In a drone gimbal's direct-drive joints this shaft ties the turning link to the bearings and lets up to four cables, Ø0.85 to Ø1.05, through its middle while they twist by up to 90° each way. From the fixed link's face, toward its inside, two bearings with Ø5 bores start at −6.7 and 0.3 mm and are 3 mm wide, a 2 mm long M5 × 0.5 ring nut bears on the rear one at 3.3 mm, and the turning link has a Ø18.6 pilot that ends in a seat at −6.9 mm, with three M1.6 threads on a 7.75 mm radius. The worst pull is 25 N across the axis at −41.8 mm, a hand that turns the next joint against its stop can bend the shaft with 1 N m, and three shafts per gimbal make 12,000 a year.

A separate flange would add a joint that can slip or run out, so shaft and flange are one piece, turned from 7075-T6 and anodised. Journal, seat and pilot are cut in one chucking.

The flange is Ø18.58 × 1 mm with three Ø1.8 holes. A Ø6 shoulder, 0.2 mm high, touches only the bearing's inner ring. The journal is Ø4.98 for a bonded fit and ends in the M5 × 0.5 thread, level with the nut.

A Ø3.4 bore has three times the area of the four cables. Its flange mouth is rounded to 1.5 mm and its far mouth to 0.4 mm, so the insulation doesn't rub on an edge.

The pull bends the journal at the front bearing with 25 × 36.6 = 915 N mm. The next joint's stop bends it with 1000 N mm, or about 105 MPa, well within this alloy. The thin flange round its root works harder and is to be tested with that 1 N m.

CAD program (build123d, mm):

```python
"""Motor shaft. Hollow, in one piece with its flange; M5 x 0.5 at the tip."""

import math
from build123d import *

DRAFT = 1.5
LEAD_IN = 0.3
SLIP = 0.02  # clearance of a pilot or a bonded seat
M16_CLEAR = 1.8
HUB_SEAT = -6.9
HUB_D, HUB_T, HUB_SCREW_R = 18.6, 1, 7.75  # the shaft's flange, piloted by its rim
SHAFT_D = 5
SHAFT_BORE = 3.4
SHAFT_END = 5.3
FLARE_R, LIP_R = 1.5, 0.4  # the cables run over these two rounded mouths of the bore
INNER_RING_D = 6
BEARING_Z = (-6.7, 0.3)
HUB_BACK = HUB_SEAT - HUB_T
CUT = Mode.SUBTRACT


def polar(r, angle):
    return r * math.cos(math.radians(angle)), r * math.sin(math.radians(angle))


def circle_of(r, count=3, start=0):
    return [polar(r, start + k * 360 / count) for k in range(count)]


def lean(length, angle=DRAFT):
    return length * math.tan(math.radians(angle))


HUB_SCREWS = circle_of(HUB_SCREW_R)


def turn(profile, plane=Plane.XY, mode=Mode.ADD, at=((0, 0),)):
    """Revolves (radius, z) corners about the plane's normal, through each point of at."""
    for x, y in at:
        origin = plane.from_local_coords((x, y, 0))
        with BuildSketch(Plane(origin, x_dir=plane.x_dir, z_dir=-plane.y_dir)) as section:
            with BuildLine():
                Polyline(*profile, close=True)
            make_face()
        revolve(section.sketch, Axis(origin, plane.z_dir), mode=mode)


def drum(d, start, end, plane=Plane.XY, mode=Mode.ADD, at=((0, 0),), draft=0):
    """A round boss or hole from start to end, which narrows toward end by its draft."""
    turn([(0, start), (d / 2, start), (d / 2 - lean(abs(end - start), draft), end), (0, end)], plane, mode, at)


SHAFT_R = (SHAFT_D - SLIP) / 2
HUB_R = (HUB_D - SLIP) / 2
BORE_R = SHAFT_BORE / 2
EDGE = 0.2
SHAFT_OUTSIDE = [(HUB_R - EDGE, HUB_BACK), (HUB_R, HUB_BACK + EDGE), (HUB_R, HUB_SEAT - LEAD_IN), (HUB_R - LEAD_IN, HUB_SEAT), (INNER_RING_D / 2, HUB_SEAT),
                 (INNER_RING_D / 2, BEARING_Z[0]), (SHAFT_R, BEARING_Z[0]), (SHAFT_R, SHAFT_END - LEAD_IN), (SHAFT_R - LEAD_IN, SHAFT_END)]


def round_mouths(part, *mouths):
    """Rounds the cable bore at each (z, radius)."""
    for z, radius in mouths:
        fillet([e for e in part.edges().filter_by(GeomType.CIRCLE) if abs(e.radius - BORE_R) < 0.01 and abs(e.arc_center.Z - z) < 0.01], radius)


with BuildPart() as shaft:
    turn([*SHAFT_OUTSIDE, (BORE_R, SHAFT_END), (BORE_R, HUB_BACK)])
    round_mouths(shaft, (HUB_BACK, FLARE_R), (SHAFT_END, LIP_R))
    drum(M16_CLEAR, HUB_BACK, HUB_SEAT, mode=CUT, at=HUB_SCREWS)

result = shaft.part
```
